Each of a drone's four lift motors needs a mount at the end of a square aluminium boom, 28.6 mm outside with a 1.2 mm wall; that makes 200 a year. The boom stops 38 mm from the motor's axis. At the rear a second boom of the same section continues the line from 38 mm on the other side and carries half the tail.

The motor, 67 mm across, stands 11.8 mm above the boom's underside on four M4 threads, 7.5 mm deep, on a 25 mm circle. Its three leads go into the boom through plugs, side by side 16.7 mm wide; two 2 mm tail leads must pass under the motor. Screws come up through the boom's floor 47 and 65 mm from the axis.

A nacelle covers each mount. On the wing's side its tongue holds the motor's leads down, 33.5 to 37.9 mm from the axis and 4.8 mm above the motor's seat; the plugs, 5.5 mm thick, must pass under it. At the front the nacelle sits on the mount's free end, held by one screw from below, 65 mm from the axis.

The motor pulls up with 86 N at most. In a hard landing the tail pulls down with an estimated 100 N, 330 mm behind the axis.

The motor sits lower than the boom's top, so the boom can't run through. The mount has to be the link between two booms, and bending from the tail decides it.

I mill it from 6061-T6 square bar in two set-ups. It is 148 mm long: a low saddle for the motor between two spigots, each 36 mm long and 25.9 mm wide, which slide into the booms. Steps underneath stop the booms' ends. M4 threads at 47 and 65 mm hold them from below.

A channel 18 mm wide takes the motor's plugs. A groove 10 mm wide and 3 mm deep in its floor passes the tail leads. Between 22 and 52 mm from the axis it is as wide as the channel, which gives the plugs 7.8 mm under the nacelle's tongue. The motor's screw heads lie in seats 2.5 mm deep, which leaves 9.3 mm under the motor, so an M4 × 16 enters it by 6.7 mm.

The weakest section runs through the front pair of motor screws, 9 mm ahead of the axis, where holes, seats and groove leave a section modulus of about 215 mm³: 100 N × 339 mm over that is about 158 MPa, two thirds of the yield.

The part in FreeCAD (millimetres):

```python
"""Motor mount. A saddle for the lift motor between two spigots that enter the booms; the motor's leads and plugs lie in its channel, and the tail's in the groove under them"""

import math
import FreeCAD as App
import Part
from FreeCAD import Vector

BOOM_Z = 306
BOOM = 28.575
BOOM_WALL = 1.2
BOOM_LOW = BOOM_Z - BOOM / 2
MOTOR_Z = 303.5
SADDLE, SPIGOT, SPIGOT_W, SPIGOT_CHAMFER = 38, 36, 25.9, 2  # half length between the steps that stop the booms; the spigots' length, width and chamfer
MOUNT_SCREW_Y, MOUNT_CHANNEL, MOUNT_GROOVE, MOUNT_SEAT = (47, 65), 18, (10, 3), 2.5
MOUNT_RELIEF = (22, 52, 5)  # from, to and corner radius: here the groove is as wide as the channel, and a motor's plugs pass under the nacelle's tongue
LIFT_PCD = 25


def on_circle(d):
    return [(x * d / 2 / math.sqrt(2), y * d / 2 / math.sqrt(2)) for x in (-1, 1) for y in (-1, 1)]


def block(width, length, height, y, z):
    """A box centred on x = 0 and on y, with its underside at z"""
    return Part.makeBox(width, length, height, Vector(-width / 2, y - length / 2, z))


MOUNT_HALF, MOUNT_H, MOUNT_FLOOR, MOUNT_NOTCH, MOUNT_SHOULDER = SADDLE + SPIGOT, BOOM_WALL + SPIGOT_W, MOTOR_Z - BOOM_LOW, 8, SADDLE - 2

side, low, c = SPIGOT_W / 2, SPIGOT_CHAMFER + BOOM_WALL, SPIGOT_CHAMFER
half, (near, far, radius) = [(side - low, 0), (side, low), (side, MOUNT_H - c), (side - c, MOUNT_H)], MOUNT_RELIEF

outline = [Vector(x, -MOUNT_HALF, z) for x, z in half + [(-x, z) for x, z in half[::-1]]]
mount = Part.Face(Part.makePolygon(outline + outline[:1])).extrude(Vector(0, 2 * MOUNT_HALF, 0))

mount = mount.cut(block(2 * SPIGOT_W, 2 * MOUNT_SHOULDER, MOUNT_H, 0, MOUNT_FLOOR))
mount = mount.cut(block(MOUNT_CHANNEL, 3 * MOUNT_HALF, MOUNT_H, 0, MOUNT_FLOOR))

groove_z = MOUNT_FLOOR - MOUNT_GROOVE[1]
mount = mount.cut(block(MOUNT_GROOVE[0], 3 * MOUNT_HALF, MOUNT_GROOVE[1], 0, groove_z))
for way in (1, -1):
    relief = block(MOUNT_CHANNEL, far - near, MOUNT_GROOVE[1], way * (near + far) / 2, groove_z)
    relief = relief.makeFillet(radius, [e for e in relief.Edges if e.BoundBox.ZLength > 1])
    mount = mount.cut(relief)

# the booms' ends stop at these two steps
for y in (SADDLE + SPIGOT, -SADDLE - SPIGOT):
    mount = mount.cut(block(2 * SPIGOT_W, 2 * SPIGOT, BOOM_WALL, y, 0))

# open seats for the motor's screw heads
for x, y in on_circle(LIFT_PCD):
    seat = Part.makeCylinder(MOUNT_NOTCH / 2, MOUNT_SEAT, Vector(x, y, 0))
    corner = Vector(min(x, x + math.copysign(10, x)), y - MOUNT_NOTCH / 2, 0)
    seat = seat.fuse(Part.makeBox(10, MOUNT_NOTCH, MOUNT_SEAT, corner)).removeSplitter()
    mount = mount.cut(seat)

for x, y in on_circle(LIFT_PCD):
    mount = mount.cut(Part.makeCylinder(4.3 / 2, MOUNT_H + 2, Vector(x, y, -1)))
for y in [way * y for y in MOUNT_SCREW_Y for way in (1, -1)]:
    mount = mount.cut(Part.makeCylinder(4 / 2, MOUNT_H + 2, Vector(0, y, -1)))

result = mount.removeSplitter()
Part.show(result)
```
